- Job: the threaded mouth of a cream dispenser's bottle, through which it is filled and washed.
- Datum: the bottle's flat top, on the neck's axis.
- Bottle: 304 sheet, 1.2 mm thick, with a 43.5 mm hole and a flat round it out to 45.7 mm. The joint is permanent and gas-tight.
- Head: internal M48 × 2 thread from 6.5 to 13.5 mm, a plain 48.5 mm bore below it, and a 45.8 mm bore from 16.5 to 18 mm.
- Gasket: silicone, 40 to 48 mm in diameter and 3.5 mm thick, its underside at 18 mm. It wants 15 to 25% of squeeze.
- Clear opening: at least 35 mm.
- Load: 4.9 kN upward at 30 bar.
- Cream, commercial dishwasher, daily unscrewing.
- 50,000 a year.

The ring is turned from 304 tube, which welds to the bottle. Bore, thread and sealing rim come from one chucking and so run true to each other.

A 43.3 mm spigot, 1.2 mm long, centres it in the hole and ends flush with the sheet inside. The first 4.5 mm above the seat stay plain at 45.4 mm, which keeps the thread clear of the weld. The M48 × 2 thread runs from there to 15.2 mm and covers all 7 mm of the head's thread: 3.5 turns.

Above it a plain nose enters the head's 45.8 mm bore with 0.2 mm a side, too little for the gasket to creep into. The rim stands at 18.7 mm and squeezes the gasket by 0.7 mm, or 20%. Its edges are broken by 0.2 mm so that they don't cut it.

The 41.5 mm bore leaves 1.95 mm of wall under the thread. At 4.9 kN that wall sees only about 18 MPa.

The model, in CadQuery:

```python
"""Neck ring."""

import cadquery as cq

shoulder_z = 166
bottle_t = 1.2
neck_thread = 48
neck_bore = 41.5
neck_core_d = 45.4
neck_relief = 4.5
neck_nose = 3.5
neck_hole, neck_play = 43.5, 0.2  # the neck ring is centred in the shoulder
apex_z = 177
gasket_z = 10.5
gasket_t = 3.5
gasket_squeeze = 0.7
neck_l = apex_z + gasket_z - gasket_t + gasket_squeeze - shoulder_z


def half_section(*points):
    """The face that a round piece is revolved from; a point is (diameter, height)."""
    return cq.Workplane("XZ").polyline([(d / 2, z) for d, z in points]).close()


neck_thread_l = neck_l - neck_nose
neck_outline = [(neck_hole - neck_play, -bottle_t), (neck_hole - neck_play, 0), (neck_core_d, 0), (neck_core_d, neck_relief), (neck_thread, neck_relief),
                (neck_thread, neck_thread_l - (neck_thread - neck_core_d) / 2), (neck_core_d, neck_thread_l), (neck_core_d, neck_l - 0.2), (neck_core_d - 0.4, neck_l)]
neck_inside = [(neck_bore + 0.4, neck_l), (neck_bore, neck_l - 0.2), (neck_bore, -bottle_t)]

ring = half_section(*neck_outline, *neck_inside).revolve(360, (0, 0, 0), (0, 1, 0))

result = ring
```
